At each end of a servo rotor, a ring must space ten magnets evenly while their glue cures, support the ends of a thin sleeve, and offer places for balancing mass. Taking the end face of the rotor's steel yoke as datum, the yoke is 48.7 mm across and sits on a 28.05 mm shaft. The magnets are 13.6 mm wide, lie between 48.9 and 55.9 mm diameter and start 0.2 mm in from the datum. The sleeve has a bore of 56.2 mm and runs 4 mm past the yoke. The rotor turns at 2,500 rpm. With two to a rotor, 6,000 are needed a year.

The ring lies within 0.2 mm of the magnets' ends, so it must not be magnetic, or it would short part of their flux. Aluminium 6061 meets that, is light and turns quickly.

The body is 4 mm thick, as far as the sleeve runs on, and 56.16 mm across, so the sleeve slides over it and can be glued. The 28 mm bore presses onto the shaft. A rim reaches 2.5 mm over the yoke. Ten milled pockets, 13.8 mm wide, leave wedge-shaped fingers in it, and each magnet has 0.2 mm of play between two of them. The fingers are about 1.4 mm wide at the inside and 3.7 mm at the outside.

Ten 5 mm holes at 21 mm radius take balancing mass. The yoke's face closes them from behind. Tumbling removes the burrs that milling leaves on the fingers.

CAD program (build123d, mm):

```python
"""End ring. Its rim reaches over the yoke, and the fingers left between its pockets space the magnets.

z = 0 is the ring's outer face; the yoke's end face lies at z = 4, and +Z points into the rotor."""

from build123d import *

LEAD_IN = 0.5
EDGE = 0.3
SLIP = 0.04
STATOR_BORE = 58
POLES, AIR_GAP, SLEEVE, MAGNET, MAGNET_WIDTH = 10, 0.6, 0.3, 3.5, 13.6
SLEEVE_PLAY = 0.15
MAGNET_PLAY = 0.2
ROTOR_D = STATOR_BORE - 2 * (AIR_GAP + SLEEVE)
MAGNET_D = ROTOR_D - 2 * SLEEVE_PLAY
MAGNET_BORE = MAGNET_D - 2 * MAGNET
YOKE_BORE = 28
END_RING, FINGER, BALANCE_HOLE_D, BALANCE_R = 4, 2.5, 5, 21
END_RING_OUTSIDE = [(ROTOR_D - SLIP, 0, 1), (ROTOR_D - SLIP, END_RING + FINGER, EDGE)]
END_RING_INSIDE = [(YOKE_BORE, 0, LEAD_IN), (YOKE_BORE, END_RING, LEAD_IN), (MAGNET_BORE, END_RING), (MAGNET_BORE, END_RING + FINGER, EDGE)]
UP = (Align.CENTER, Align.CENTER, Align.MIN)
CUT = Mode.SUBTRACT


def section(outside, inside=None):
    """The half section between two outlines, to be revolved about Z; without an inner one it reaches the axis."""
    points = [*outside, *reversed(inside or [(0, outside[0][1]), (0, outside[-1][1])])]
    with BuildSketch(Plane.XZ) as half:
        Polygon(*[(d / 2, z) for d, z, *_ in points], align=None)
        for d, z, *edge in points:
            if any(edge):
                corner = half.vertices().sort_by_distance((d / 2, z, 0))[0]
                (chamfer if edge[0] > 0 else fillet)(corner, abs(edge[0]))
    return half.sketch


with BuildPart() as ring:
    revolve(section(END_RING_OUTSIDE, END_RING_INSIDE), Axis.Z)
    with Locations((0, 0, END_RING)), PolarLocations(MAGNET_BORE / 2, POLES):
        Box(3 * MAGNET, MAGNET_WIDTH + MAGNET_PLAY, FINGER, align=UP, mode=CUT)
    with PolarLocations(BALANCE_R, POLES):
        Cylinder(BALANCE_HOLE_D / 2, END_RING, align=UP, mode=CUT)

result = ring.part
```
